A robot's lift frame rises 60 mm along four fixed 25 mm posts, and at each post this part holds a 25 x 28 x 40 mm bronze bush below the frame. The frame is a 12 mm steel plate with a 42 mm hole round the post and four 6.6 mm holes on a 56 mm circle. With the underside of that plate as datum, the part must land on a 42 mm rubber pad 61 mm below when the lift is down. When it is up, a 5 mm thick rubber ring, 32 mm across, must meet a 32 mm cap on the post, and for this the ring's top has to lie 16 mm below the datum. Each post takes up to 0.7 kN sideways. 1,600 a year.

Guide and both end stops fit into one turned sleeve. The bush is pressed into the lower 40 mm. Its top end is then 21 mm below the frame, exactly where the 5 mm stop ring has to lie. Above it the bore opens to 34 mm, so that the post's cap can enter with 1 mm all round. The lower end is 42 mm across, the same as the pad it lands on.

Sideways, 0.7 kN acts 41 mm below the frame: 29 Nm at the frame. The 4 mm wall begins under the flange, 28 mm from the load, and takes 20 Nm there, or 5 MPa. Aluminium 6061-T6 is enough, and it cuts fast.

A 4 mm spigot centres the housing in the frame's hole. The 70 mm flange is 13 mm thick, which gives its M6 threads more than two diameters of depth in aluminium. Spigot, the flange's upper face and bush seat are turned in one chucking, from the spigot's end, so the bush stands square to the frame.

CAD program (CadQuery, mm):

```python
"""Guide housing. z = 0 is its lower end, which lands on the pad; the frame's underside is at z = 61.
FRAME_Z and REST_Z are the heights of these two faces above the ground with the lift down."""

import math
import cadquery as cq


def sin(a): return math.sin(math.radians(a))


def cos(a): return math.cos(math.radians(a))


def ring(pcd, count, start=0):
    """Points of a bolt circle."""
    return [(pcd / 2 * cos(start + 360 * k / count), pcd / 2 * sin(start + 360 * k / count)) for k in range(count)]


LEAD = 0.5  # lead-in chamfer of turned pieces
FRAME_Z = 177
POST_BOLTS = ring(56, 4, 45)
REST_Z = 116
GUIDE_L = 40
GUIDE = [(42, FRAME_Z - REST_Z - 13), (70, 13), (41.9, 4)], [(28, GUIDE_L), (34, FRAME_Z - REST_Z - GUIDE_L + 4)]


def contour(steps, side):
    """Points (r, z) along turned steps, outside (1) or inside (-1), with a lead-in on each proud corner."""
    points, z = [], 0
    for k, (d, length) in enumerate(steps):
        drops = [side * (d - steps[j][0]) / 2 if 0 <= j < len(steps) else d for j in (k - 1, k + 1)]
        before, after = [drop > 3.1 * LEAD and length > 3 * LEAD for drop in drops]
        points += [(d / 2 - side * LEAD, z), (d / 2, z + LEAD)] if before else [(d / 2, z)]
        z += length
        points += [(d / 2, z - LEAD), (d / 2 - side * LEAD, z)] if after else [(d / 2, z)]
    return points


def turned(profile):
    outside, inside = contour(profile[0], 1), contour(profile[1], -1)
    return cq.Workplane("XZ").polyline(outside + inside[::-1]).close().revolve(360, (0, 0), (0, 1))


result = (
    turned(GUIDE)
    .copyWorkplane(cq.Workplane("XY", origin=(0, 0, FRAME_Z - REST_Z)))
    .pushPoints(POST_BOLTS)
    .hole(6)
)
```
